A reception robot shows that it is listening by a glowing blue ring in its dark visor. The lamps sit on a circuit board well behind the visor, and this part must bring their light to the surface.

Datum: the middle of the head's tilt axis; x to the robot's left, y rearward, z up.

- Eye centre: x 32, z 33.
- Visor front surface near z 48: y -102 at x 0, -98 at x 40, -88 at x 72. The eye must be flush with it.
- Ring-shaped seat in the visor: 44.5 mm outside, 21.5 mm inside, 1.8 mm deep.
- Eight 6 mm holes lead through the seat, on a 33 mm circle, the first at 22.5 degrees.
- Behind each hole stands a lamp. The board's front face is at y -67.6.
- Even glow at arm's length; no loose pieces. 400 a year.

About 30 mm of dark space lies between lamps and surface. Light left to spread there would be lost in the visor, so a white tube leads it to a disc of blue acrylic, which diffuses it.

The disc is 44 mm across, which leaves 0.25 mm all round in its seat. It is 1.7 mm thick: with 0.1 mm of glue under it, its curved face comes flush with the visor.

The pupil, 22 mm across, and a 2.5 mm rim are printed black on its front, so a ring from 22 to 39 mm across glows between them. The rim covers the edge that rests on the visor, where no light comes from behind.

A clear ring with a pipe back to each lamp would save the tube, but it misses the even glow. Such a pipe is 3.2 mm across where it meets the ring, and in 1.7 mm of clear acrylic its light spreads to 6 mm at most. The pipes stand 13 mm apart, so a guest sees eight dots with at least 6 mm of dark between them.

A disc doesn't fit the ring-shaped seat. I therefore ask the visor's designer for a plain round seat of 44.5 mm, still 1.8 mm deep, with one 40 mm opening in place of the pupil and the eight holes, and for a white tube of 40 mm bore and 43 mm outside, bonded behind it. The tube's front end follows the visor's curve. Its rear end stops 1 mm before the board, which stays bare there.

With 2.5 mm kept for the lamps, the disc's back lies about 22 mm from them at the nearest. There a lamp's light falls as 1 / (1 + s²/22²)², where s is how far aside the lamp stands. In front of a lamp the eight add up to 1 + 2 × 0.57 + 2 × 0.22 + 2 × 0.12 + 0.09 = 2.91, and between two lamps to 2 × (0.85 + 0.35 + 0.15 + 0.10) = 2.90, so no dots show. The visor's curve takes the glowing ring from about 24 mm off the lamps on its outer side to 29 mm toward the robot's middle, where it gets about a fifth less direct light. That fade is smooth, and the white wall lessens it.

The part in CadQuery (millimetres):

```python
"""Left eye."""

import math
import cadquery as cq

BOND = 0.1  # glue line
FAR = 400
HEAD_HALF = 116
HEAD_ROWS = [(-HEAD_HALF - 1, -1, 81, -41, 41, 2, 0), (-110, -15, 95, -58, 58, 2.1, 0), (-96, -31, 114, -74, 73, 2.2, 0), (-72, -47, 136, -89, 87, 2.3, 0), (-40, -55, 150, -99, 96, 2.4, 0), (0, -57, 154, -103, 99, 2.4, 0)]
HEAD_ROWS += [(-r[0], *r[1:]) for r in HEAD_ROWS[-2::-1]]
VISOR_FACE = 1.2
EYE_SEAT = 3
EYE_X, EYE_Z, EYE_D = 32, 33, 44
ACROSS = cq.Plane(origin=(0, 0, 0), xDir=(-1, 0, 0), normal=(0, 1, 0))  # rows run toward -x


def section(x, y0, y1, z0, z1, n, mid):
    """The closed outline across X at x: y0 to y1 wide at mid, z0 to z1 high. n: 2 is an ellipse, 3 is full."""
    y, half, points = (y0 + y1) / 2, (y1 - y0) / 2, []
    for way, high in ((1, z1 - mid), (-1, z0 - mid)):
        turns = [k * math.pi / 400 for k in range(401)]
        fine = [cq.Vector(x, y + way * half * math.copysign(abs(math.cos(t)) ** (2 / n), math.cos(t)), mid + high * abs(math.sin(t)) ** (2 / n)) for t in turns]
        run = [0]
        for a, b in zip(fine, fine[1:]):
            run.append(run[-1] + (b - a).Length)
        for k in range(12):
            s = run[-1] * k / 12
            i = sum(r <= s for r in run) - 1
            points.append(fine[i] + (fine[i + 1] - fine[i]) * ((s - run[i]) / (run[i + 1] - run[i])))
    ends = [(points[k + 1] - points[k - 1]) * 0.5 for k in (6, 5)]  # it closes square, so that both sides are alike
    edge = cq.Edge.makeSpline(points[6:] + points[:6], tangents=ends, periodic=True, parameters=list(range(25)), scale=False)
    return cq.Wire.assembleEdges([edge])


def even(rows):
    """Rows at even steps, on curves that pass through the given ones and never overshoot them."""
    steps = [math.hypot(b[0] - a[0], max(abs(v - u) for u, v in zip(a[1:5], b[1:5]))) for a, b in zip(rows, rows[1:])]
    rates = [[(v - u) / h for u, v in zip(a, b)] for a, b, h in zip(rows, rows[1:], steps)]
    slopes = [rates[0], *([2 * p * q / (p + q) if p * q > 0 else 0 for p, q in zip(a, b)] for a, b in zip(rates, rates[1:])), rates[-1]]
    out, count = [], min(2 * len(rows) - 1, 29)
    for i in range(count):
        s, k = i * sum(steps) / (count - 1), 0
        while k < len(steps) - 1 and s > steps[k]:
            s, k = s - steps[k], k + 1
        t, h = s / steps[k], steps[k]
        out.append([(1 + 2 * t) * (1 - t) ** 2 * a + t * (1 - t) ** 2 * h * p + t * t * (3 - 2 * t) * b + t * t * (t - 1) * h * q for a, b, p, q in zip(rows[k], rows[k + 1], slopes[k], slopes[k + 1])])
    return out


def body(rows, wall, past=0.3, at=ACROSS):
    """A smooth solid through rows, wall under their skin. It runs past each open end."""
    near = [(rows[max(k - 1, 0)], rows[min(k + 1, len(rows) - 1)]) for k in range(len(rows))]
    rows = [(r[0], *(r[i] + wall * math.hypot(1, (b[i] - a[i]) / (b[0] - a[0])) * (1 if i % 2 else -1) for i in range(1, 5)), *r[5:]) for r, (a, b) in zip(rows, near)]
    rows[0] = (rows[0][0] - past, *rows[0][1:])
    rows[-1] = (rows[-1][0] + past, *rows[-1][1:])
    solid = cq.Solid.makeLoft([section(*r) for r in even(rows)])
    return cq.Workplane(obj=solid.moved(at.location))


def head_body(wall):
    return body(HEAD_ROWS, wall)


def make_left_eye():
    """A diffusing disc, flush in the visor. Its pupil, 22 across, and its rim, 2.5 wide, are printed black on the front."""
    return (
        cq.Workplane("XZ", origin=(EYE_X, -30, EYE_Z))
        .circle(EYE_D / 2)
        .extrude(FAR - 30)
        .cut(head_body(EYE_SEAT - BOND))
        .intersect(head_body(VISOR_FACE))
    )


result = make_left_eye()
```
